The body joins all the metering parts of a 5.9 cm³ glow engine's carburettor. Datum: the crossing of throat (z, up to the filter) and slide axis (y).

- Throat: 8.5 mm.
- Crankcase socket: 14 mm bore, z = −19.5 to −9.7. O-rings of 1.5 mm cord seal its floor and rim, each squeezed to 1.2 mm.
- Brass ring for the clamp, to be held fast in the neck: 13.9 mm outside, 12 mm inside, z = −17.4 to −8.9, two 3 mm cross holes.
- Slide: 11.96 mm, entering from −y; its face moves between y = 3.25 and −4.25.
- Jet: 7.06 mm press body, y = 7.7 to 20; fuel must not leak past its end.
- Needle holder: M5 × 0.8, parallel to z at y = 16; washer face at z = 15.
- Idle screw: M3, 1.8 mm tip at x = −5.3, y = −9.5, 22° to the slide.
- Rubber boot and intake elbow stretch on.
- Methanol fuel, hot case, 30 N on the slide.
- 20,000 a year at low cost.

Bores arrive from four directions, so machining each body from solid would be dear at 20,000 a year. Glass-filled PBT is moulded over the brass ring, flowing through its cross holes to lock it, and then reamed and tapped. The plastic also slows heat from the case to the fuel.

The body is a 17 mm block, which leaves 2.5 mm above and below the 12 mm slide bore. Shallow pockets in the two side faces leave 1.7 mm there.

The 13.9 mm neck ends at z = −18.3 and the block at −8.5, which gives both O-rings their 1.2 mm. The jet's 7 mm seat is blind behind 2 mm of wall, so fuel has no way out there. A 10 mm boss carries 11.5 mm of M5 thread.

Beads of 15.2 and 15 mm hold boot and elbow. The idle screw's slanted hole leaves a spot of about 0.26 mm wall, accepted because it holds neither fuel nor pressure.

CAD program (CadQuery, mm):

```python
"""Carburettor body."""

import cadquery as cq

lead_in = 0.3  # chamfer where the jet's O-ring enters its seat
carb_up = 33.5
neck_d = 14
intake_d = 9
socket_floor = 14
block = 17
throat = 8.5
slide_d = 12
spigot_y = -13
slide_floor = 6.5
far_y = 22
jet_d = 7
jet_end = 20
needle_y = 16
needle_boss = 15
mouth_d = 15
mouth_z = 19
neck_seal = 1.2
idle_tip = (-5.3, -9.5)
idle_lean = 22
idle_length = 17.5
idle_pin = 1.8
needle_bore = 4.2
needle_thread = (3, 0.5)
holder_thread = (5, 0.8)
banjo_d = 9
neck_end = socket_floor + neck_seal - carb_up
carb_neck = neck_d - 0.1
elbow_z = 11.5
ACROSS = cq.Location((0, 0, 0), (1, 0, 0), -90)  # z onto y
IDLE = cq.Location((*idle_tip, 0), (0, 0, 1), idle_lean) * ACROSS


def turned(profile, on=cq.Location((0, 0, 0))):
    """Revolves a profile about the z axis of a place."""
    points = [(0, profile[0][1]), *[(d / 2, z) for d, z in profile], (0, profile[-1][1])]
    solid = cq.Workplane("XZ").polyline(points).close().revolve(360, (0, 0, 0), (0, 1, 0))
    return cq.Workplane(obj=solid.val().moved(on))


def rod(d, z0, z1):
    """The profile of a plain length."""
    return [(d, z0), (d, z1)]


idle_steps = (7, 14)


def carb_blank():
    """The carburettor body without its bores."""
    half = block / 2
    boss = (  # of the idle screw
        cq.Workplane(cq.Plane(IDLE))
        .center(3.8, 0)
        .slot2D(13.8, 6.2)
        .extrude(idle_length)
        .cut(cq.Workplane("XZ", origin=(0, 0.3 - half, 0)).rect(60, 60).extrude(20))
    )
    body = cq.Workplane("YZ").rect(block, block).extrude(half, both=True, taper=0.7)
    for side in ("<X", ">X"):
        body = body.faces(side).workplane(origin=(0, 0, 0)).rect(block - 3, block - 3).cutBlind(-0.8)
    neck = turned([(neck_d - 1, neck_end), (carb_neck, neck_end + 0.5), (carb_neck, -half + 1), (mouth_d, -half + 1), (mouth_d, elbow_z - 0.2), (mouth_d - 1.6, elbow_z),
                   (mouth_d - 1.6, mouth_z - 3.7), (mouth_d, mouth_z - 3.5), (mouth_d, mouth_z - 0.6), (mouth_d - 0.8, mouth_z)])
    spigot = turned([(14.4, spigot_y), (15.2, spigot_y + 0.4), (15.2, spigot_y + 1.3), (14.2, spigot_y + 1.5), (14.2, 0), (13.6, half + 2), (13.6, far_y - 3), (11, far_y)], ACROSS)
    needle = turned([(banjo_d + 1.4, 0), (banjo_d + 1, needle_boss)], cq.Location((0, needle_y, 0)))
    return body.union(neck).union(spigot).union(needle).union(boss)


throat_inside = [(intake_d, neck_end), (throat, -slide_d / 2), (throat, slide_d / 2 + 1), (mouth_d - 4, mouth_z - 3), (mouth_d - 2.6, mouth_z)]
neck_sleeve_z, neck_sleeve_bore, key_hole_d, key_hole_z = (neck_end + 0.9, -block / 2 - 0.4), 12, 3, -12
idle_overrun = 1.5  # room ahead of the idle screw's tip
jet_seat = [(jet_d + 2 * lead_in, slide_floor), *rod(jet_d, slide_floor + 2 * lead_in, jet_end - 0.5), *rod(jet_d - 0.5, jet_end - 0.5, jet_end)]  # blind, so that the fuel round the jet has no way outside


def make_neck_sleeve():
    """The brass ring that takes the clamp's bite. The body is moulded through it and into its two holes."""
    z0, z1 = neck_sleeve_z
    return (
        cq.Workplane("XY", origin=(0, 0, z0))
        .circle(carb_neck / 2)
        .circle(neck_sleeve_bore / 2)
        .extrude(z1 - z0)
        .cut(turned(rod(key_hole_d, -neck_d, neck_d), cq.Location((0, 0, key_hole_z)) * ACROSS))
    )


result = (
    carb_blank()
    .cut(make_neck_sleeve())
    .cut(turned(throat_inside))
    .cut(turned(rod(slide_d, spigot_y, slide_floor - 1) + rod(slide_d - 0.5, slide_floor - 1, slide_floor) + jet_seat, ACROSS))
    .cut(turned(rod(holder_thread[0], 0, needle_boss), cq.Location((0, needle_y, 0))))
    .cut(turned(rod(idle_pin + 0.2, -idle_overrun, idle_steps[0] - 1) + rod(2.5, idle_steps[0] - 1, idle_steps[0]) + rod(needle_thread[0], *idle_steps) + rod(needle_bore, idle_steps[1], idle_length), IDLE))
)
```
